This pinion sits on a servo motor and turns the waist of a robot through a larger gear. Depths are from the motor's flange face.

- Motor shaft: 22 mm diameter, from 7 to 57 mm, with a 6 mm key and an M6 thread in its end. A 32 mm washer, 5 mm thick, and a countersunk screw hold the pinion.
- Mating gear: 78 teeth, module 2, 20° pressure angle, at 109 mm centre distance. Its teeth lie from 50 to 66 mm deep.
- The pinion goes in with the motor through a bore of 74 mm, 77 mm deep.
- Torque: 4.8 N m rated, about 14.4 N m peak, reversing constantly; speed up to 3,000 rpm.
- Backlash must stay small, as it shows at the robot's tool. The gears run in grease.
- Yearly quantity: 800.

Centre distance and module fix the tooth count: 2 × 109 / 2 − 78 = 31. The tip circle is 66 mm, which passes the 74 mm bore with 4 mm all round.

The teeth are 20 mm wide and run from 48 to 68 mm deep, so they overlap the gear by 2 mm at each end and axial scatter costs no contact. Peak tooth force is 14.4 N m / 0.031 m = 465 N, which is light. Wear under constant reversing matters more, so I use 16MnCr5, hobbed and case-hardened.

The pinion is 61 mm long: it starts at the shaft's collar and ends 11 mm beyond the shaft, where the washer can pull it tight. Its hub is 38 mm across and leaves 5.2 mm of steel over the keyway. The keyway is broached before hardening. The 22 mm bore is ground last, so that hardening distortion does not put the teeth off centre.

The model, in build123d:

```python
"""Waist pinion. z = 0 is its end at the shaft's collar, 7 mm deep from the motor's flange face; Z points away from the motor."""

import math
from typing import NamedTuple
from build123d import *

class Plug(NamedTuple):
    """An angled round plug: it stands out from its socket, and the cable leaves it a drop further on."""
    d: float
    out: float
    drop: float


class Servo(NamedTuple):
    """Catalogue sizes of a servo motor with brake and absolute encoder."""
    frame: float
    flange: float
    spigot: float
    spigot_high: float
    circle: float
    screw: int
    shaft: float
    shaft_long: float
    key: float
    end_screw: int
    stator_end: float
    brake_end: float
    long: float
    cap: float
    sockets: tuple  # power, then encoder: (plug, x, y, z)

    @property
    def collar(self):
        return self.spigot_high + 2


class Taper(NamedTuple):
    """Catalogue sizes of a tapered roller bearing, and the DIN 472 groove of the circlip behind its outer ring."""
    bore: float
    outside: float
    wide: float
    cup: float
    race: tuple  # the outer ring's raceway: small and large end
    groove: float


def polar(r, angle, about=(0, 0)):
    return (about[0] + r * math.cos(math.radians(angle)), about[1] + r * math.sin(math.radians(angle)))


def upper(z, x=0, y=0):
    return Plane((x, y, z), (1, 0, 0), (0, 0, 1))


CLEAR = {3: 3.4, 4: 4.5, 5: 5.5, 6: 6.6, 8: 9, 10: 11, 12: 13.5, 14: 15.5}  # ISO 273
LEAD = 0.5  # lead-in on seats and shaft ends
PLAY = 0.04  # comes off a pilot or spigot
FLANGE_DROP = 79.58
POWER_PLUG = Plug(30, 70, 56)
ENCODER_PLUG = Plug(25, 55, 53)
MAIN_MOTOR = Servo(frame=130, flange=14, spigot=110, spigot_high=5, circle=145, screw=8, shaft=22, shaft_long=57, key=6, end_screw=6,
                   stator_end=108, brake_end=145, long=180, cap=86, sockets=((POWER_PLUG, 73, 0, -76), (ENCODER_PLUG, 49, 0, -163)))
WAVE_OUT = 58
WAVE_LONG = 33
ROD_BEARING, ROD_ROWS = (15, 19.2, 28, 7), 3  # 6902: bore, inner ring, outside, width; C0 6.7 kN for the three of an eye
WRIST_BEARING, ROCKER_BEARING = Taper(20, 42, 15, 12, (33, 39), 44.5), Taper(25, 47, 15, 11.5, (37.5, 44), 49.5)  # 32004 X and 32005 X: C0 27 and 32 kN
CIRCLIP_T = 1.75
SHIELD_T = 0.3
TUBE_SEAL = (55, 72, 8)
BASE_CEILING = 158
TUBE_D = TUBE_SEAL[0]
TUBE_BORE = 40
TUBE_FLANGE = 78
TUBE_FLANGE_T = 5
TUBE_TOP = 326
TUBE_LEAD = (51, 5.5)
TUBE_BUSH = (44, 12, 52, 2)  # plastic bush in each mouth: seat and its depth, flange and its thickness
MODULE = 2
PINION_TEETH = 31
BACKLASH = 0.1
MOTOR_FACE = 348
PINION_Z = (280, 300)
PINION_HUB = 38
END_WASHER = (32, 5)
ANCHOR_W = 120
ANCHOR_PILOT, ANCHOR_PILOT_DEEP = 20, 3
ELBOW_FLOOR_W = 107
STOP_PIN_SEAT = (32, 46)
STOP_PIN_NECK = 22
STOP_PIN_LONG = 46
STOP_PIN_LAND, STOP_STRETCH = 18, 0.5  # the sleeve is stretched over the land
STOP_SLEEVE = (STOP_PIN_LAND - STOP_STRETCH, 40, 22)
STUB_PILOT = 20
STUB_FLANGE = 68
STUB_FLANGE_T = 8
WRIST_CUPS_APART = 19
EAR_W = 62
WRIST_FACE = -33
TRUNNION_D = 25
TRUNNION_CAP = 57
TRUNNION_CAP_T = 4
SHIM_T = 0.5  # under each trunnion's cap; picked in steps of 0.02 so that the two bearings run without play
TOOL_D = 74
TOOL_RECESS = (31.5, 6)
TOOL_PILOT = 1.5
TOOL_T = FLANGE_DROP + WRIST_FACE - WAVE_LONG
ROD_W, ROD_EYE, PIVOT_D = 93, 26, 46
CAP_T = 3
CAP_DOME = 15
PIN_CAP_T = 4
ROD_LIP, ROD_MOUTH, PIVOT_GAP, BOSS_LONG, PIN_D, PIN_THREAD = 2, 24, 2, 40, 20, (10, 15)
ROD_STACK, PIN_WASHER = ROD_ROWS * ROD_BEARING[3], (10.5, 19, 3)
ROCKER_BOSS_W = (ROD_W + ROD_EYE / 2 + PIVOT_GAP, ROD_W + ROD_EYE / 2 + PIVOT_GAP + BOSS_LONG)
ROCKER_HUB = 68
HUB_CAP_T = 4
HUB_GROOVE, LOCKNUT = upper(140), (20, 32, 7.7)
ROCKER_STACK = SHIELD_T + 2 * ROCKER_BEARING.wide + CIRCLIP_T


def outline(corners):
    """A face through corners (x, y); a third number rounds that corner."""
    points = [c[:2] for c in corners]
    turning = sum(a[0] * b[1] - a[1] * b[0] for a, b in zip(points, points[1:] + points[:1]))
    with BuildSketch() as sketch:
        Polygon(*(points if turning > 0 else points[::-1]), align=None)
        for x, y, radius in (c for c in corners if len(c) > 2):
            fillet(sketch.vertices().sort_by_distance((x, y, 0))[0], radius)
    return sketch.sketch


def stepped(start, outside, inside=(), edge=LEAD):
    """The (r, z) profile of a turned piece from its steps (diameter, z where it ends), with its outer corners chamfered."""
    def chain(steps):
        return [p for (d, z), before in zip(steps, [start] + [s[1] for s in steps]) for p in (complex(d / 2, before), complex(d / 2, z))]
    corners, profile = chain(outside) + chain(inside or [(0, outside[-1][1])])[::-1], []
    for a, b, c in zip(corners[-1:] + corners, corners, corners[1:] + corners[:1]):
        size = min(edge, 0.4 * abs(b - a), 0.4 * abs(c - b))
        convex = size and b.real and ((c - b) / (b - a)).imag > 0
        profile += [b + size * (p - b) / abs(p - b) for p in (a, c)] if convex else [b]
    return [(round(p.real, 4), round(p.imag, 4)) for p in profile]


def sleeve(bore, outside, long, edge=0.3):
    return stepped(0, [(outside, long)], [(bore, long)], edge)


def pin_profile(shoulder, head):
    """A rod pin from its threaded tip: thread, relief and journal up to the shoulder, then the steps of its head."""
    size, long = PIN_THREAD
    end = shoulder - ROD_STACK + 0.5
    return stepped(end - long, [(size, end - 3), (size - 2.2, end), (ROD_BEARING[0] - JOURNAL_PLAY, shoulder), (19, shoulder + ROD_LIP + PIVOT_GAP), *head])


def tube_profile():
    """The cable tube: flange, seal land with its lead, and a seat for a bush at each end."""
    top, (seat, deep, *_), (end, lead), land = TUBE_TOP - BASE_CEILING, TUBE_BUSH, TUBE_LEAD, (TUBE_D - PLAY) / 2
    profile = stepped(-TUBE_FLANGE_T, [(TUBE_FLANGE, 0), (2 * land, top)], [(seat, deep - TUBE_FLANGE_T), (TUBE_BORE, top - deep), (seat, top)])
    corner = profile.index((land, top - LEAD))
    return profile[:corner] + [(land, top - lead), (end / 2, top)] + profile[corner + 2:]


def stop_pin_profile():
    """Seat, neck with a bevel at its root, and the land for the sleeve; z = 0 is the arm's face."""
    (seat, deep), neck = STOP_PIN_SEAT, STOP_PIN_NECK / 2
    profile = stepped(-deep, [(seat - PLAY, 0), (2 * neck, STOP_PIN_LONG - STOP_SLEEVE[2]), (STOP_PIN_LAND, STOP_PIN_LONG)])
    root = profile.index((neck, 0))
    return profile[:root] + [(neck + 1.5, 0), (neck, 3)] + profile[root + 1:]


JOURNAL_PLAY = 0.01
ANCHOR_PIN_T = ANCHOR_W - ROCKER_BOSS_W[0]
STUB_SHOULDER = HUB_GROOVE.origin.Z - ROCKER_BEARING.wide - SHIELD_T - ELBOW_FLOOR_W
STUB_END = STUB_SHOULDER + ROCKER_STACK
TRUNNION_SHOULDER = WRIST_CUPS_APART / 2 + WRIST_BEARING.wide + SHIELD_T - EAR_W - SHIM_T
PINION_LONG, PINION_FACE = MOTOR_FACE - MAIN_MOTOR.collar - PINION_Z[0], PINION_Z[1] - PINION_Z[0]
KEYWAY = MAIN_MOTOR.shaft / 2 + 2.8  # DIN 6885
PROFILES = {
    "pivot pin": pin_profile(-BOSS_LONG - PIVOT_GAP - ROD_LIP, [(PIN_D - PLAY / 2, 0), (PIVOT_D, PIN_CAP_T)]),
    "anchor pin": pin_profile(-ANCHOR_PIN_T - PIVOT_GAP - ROD_LIP, [(PIVOT_D, 0), (ANCHOR_PILOT - PLAY / 2, ANCHOR_PILOT_DEEP - 0.5)]),
    "stub shaft": stepped(-5, [(STUB_PILOT - PLAY / 2, 0), (STUB_FLANGE, STUB_FLANGE_T), (31, STUB_SHOULDER), (ROCKER_BEARING.bore - JOURNAL_PLAY, STUB_END - 1),
                               (LOCKNUT[0] - 1.6, STUB_END + 1), (LOCKNUT[0], STUB_END + 9.5)]),
    "trunnion": stepped(TRUNNION_SHOULDER - WRIST_BEARING.wide, [(WRIST_BEARING.bore - JOURNAL_PLAY, TRUNNION_SHOULDER), (TRUNNION_D - PLAY / 2, 0), (TRUNNION_CAP, TRUNNION_CAP_T)]),
    "rod cap": stepped(ROD_LIP + ROD_STACK - ROD_EYE, [(ROD_BEARING[2] - 0.1, 0), (PIVOT_D, CAP_T), (28, CAP_DOME)], [(ROD_MOUTH, CAP_DOME - 2), (0, CAP_DOME)]),
    "hub cap": stepped(-8, [(ROCKER_BEARING.outside - 0.1, 0), (ROCKER_HUB, HUB_CAP_T)], [(LOCKNUT[1] + 9, 1.5), (0, HUB_CAP_T)]),
    "stop pin": stop_pin_profile(),
    "stop sleeve": sleeve(*STOP_SLEEVE),
    "cable tube": tube_profile(),
    "tool flange": stepped(-TOOL_PILOT, [(TOOL_D, TOOL_T)], [(WAVE_OUT, 0), (20, TOOL_T - TOOL_RECESS[1]), (TOOL_RECESS[0], TOOL_T)]),
    "pin washer": sleeve(*PIN_WASHER),
    "end washer": sleeve(CLEAR[6], *END_WASHER),
    "pinion": stepped(0, [(PINION_HUB, PINION_LONG - PINION_FACE), (MODULE * (PINION_TEETH + 2), PINION_LONG)], [(MAIN_MOTOR.shaft, PINION_LONG)]),
}


def gear_outline(teeth):
    """Teeth of 20 degrees, the first on +X. Each flank is drawn as one arc, close to the involute that the hob cuts."""
    pitch, pressure = MODULE * teeth / 2, math.radians(20)
    base, root, tip = pitch * math.cos(pressure), pitch - 1.25 * MODULE, pitch + MODULE

    def half(r):
        lean = math.acos(min(base / r, 1))
        return math.degrees((math.pi * MODULE / 2 - BACKLASH) / (2 * pitch) + math.tan(pressure) - pressure - math.tan(lean) + lean)
    radii, step = (root, pitch, tip), 360 / teeth
    with BuildLine() as tooth:
        for side in (-1, 1):
            ThreePointArc(*(polar(r, side * half(r)) for r in radii))
        ThreePointArc(*(polar(tip, k * half(tip)) for k in (-1, 0, 1)))
        Line(polar(root, half(root)), polar(root, step - half(root)))
    with BuildSketch() as sketch:
        make_face([edge.rotate(Axis.Z, k * step) for k in range(teeth) for edge in tooth.edges()])
    return sketch.sketch


with BuildPart() as pinion:
    revolve(Plane.XZ * outline(PROFILES["pinion"]), Axis.Z)
    with BuildSketch(upper(PINION_LONG)):
        Circle(MODULE * PINION_TEETH)
        add(gear_outline(PINION_TEETH), mode=Mode.SUBTRACT)
    extrude(amount=-PINION_FACE, mode=Mode.SUBTRACT)
    Box(KEYWAY, MAIN_MOTOR.key, PINION_LONG, align=(Align.MIN, Align.CENTER, Align.MIN), mode=Mode.SUBTRACT)

result = pinion.part
```
